We need the part that stands at each end of a bench vacuum manifold, holds its tube and lets a gloved hand lift that end. Take the bench as datum. The tube's axis lies level, 31.5 mm above it, midway front to back. The tube is aluminium, 35 mm across, with a knurled end seat 32.08 mm in diameter and 12 mm long behind a square shoulder. A hose fitting or plug screws into the tube's end, so that end must stay open.

The manifold must not turn or rock on the bench. Each hand lifts up to 39 N. Depth front to back is limited to 170 mm, and clamp handles pass overhead, so stay below 140 mm. It is washed with water and ethanol. Quantity: 2,000 a year.

One plate can be foot, tube holder and handle. I mill it from 12 mm aluminium 6061-T6, as thick as the tube's seat is long, and anodise it. Aluminium matches the tube and stands water and ethanol.

The bore is 32.0 mm, a 0.08 mm press on the seat, with 0.5 mm chamfers to lead it in. The shoulder sets the depth, and no screws are needed. Nothing on the round seat sets the angle, and one degree between the two plates would lift a foot by 2.6 mm. So both are pressed on in one stroke, in a fixture that stands their feet on one flat and holds the tube's ports upright.

The plate is 152 mm wide for stability. Its underside is arched 4 mm between two feet, so it stands on its outer ends and not on a high middle. It is 98 mm high. The hand slot is 132 × 33 mm, with 10 mm corners that a stout cutter can follow. It leaves 7.5 mm of metal over the bore and a 10 mm bar on top. That bar bends to 39 × 132 / 4 / 200 = 6 MPa, far below yield. The outline and slot edges are rounded by 1 mm for the hand.

The model, in CadQuery:

```python
"""End plate, drawn lying flat: y is the height above the bench, also for TUBE_Z and SLOT_Z, and z runs along the tube."""

import cadquery as cq

TUBE_Z = 31.5
SEAT_D = 32
SEAT_LEAD = 0.5
PLATE_W, PLATE_H, PLATE_T, PLATE_R, PLATE_EDGE = 152, 98, 12, 15, 1
SLOT_W, SLOT_H, SLOT_Z, SLOT_R = 132, 33, 71.5, 10
FOOT_W, ARCH_H, ARCH_RUN, FOOT_R, ARCH_R = 25, 4, 8, 2, 10


def plate_corners():
    side = PLATE_W / 2
    right = [(side - FOOT_W - ARCH_RUN, ARCH_H), (side - FOOT_W, 0), (side, 0), (side, PLATE_H)]
    return right + [(-x, y) for x, y in reversed(right)]


slot = (
    cq.Workplane("XY", origin=(0, SLOT_Z, 0))
    .rect(SLOT_W, SLOT_H)
    .extrude(PLATE_T)
    .edges("|Z")
    .fillet(SLOT_R)
)

plate = cq.Workplane("XY").polyline(plate_corners()).close().extrude(PLATE_T)
# arch, feet, then top corners
plate = plate.edges("|Z").filter(lambda e: abs(e.Center().x) < (PLATE_W - FOOT_W) / 2).fillet(ARCH_R)
plate = plate.edges("|Z and <Y and (<X or >X)").fillet(FOOT_R)
plate = plate.edges("|Z and >Y").fillet(PLATE_R)

plate = plate.cut(slot)
plate = plate.faces("<Z or >Z").edges().fillet(PLATE_EDGE)

plate = plate.faces(">Z").workplane(origin=(0, TUBE_Z, PLATE_T)).hole(SEAT_D)
# the seat is the largest radius on the plate
plate = plate.edges("%CIRCLE").edges(cq.selectors.RadiusNthSelector(-1)).chamfer(SEAT_LEAD)

result = plate
```
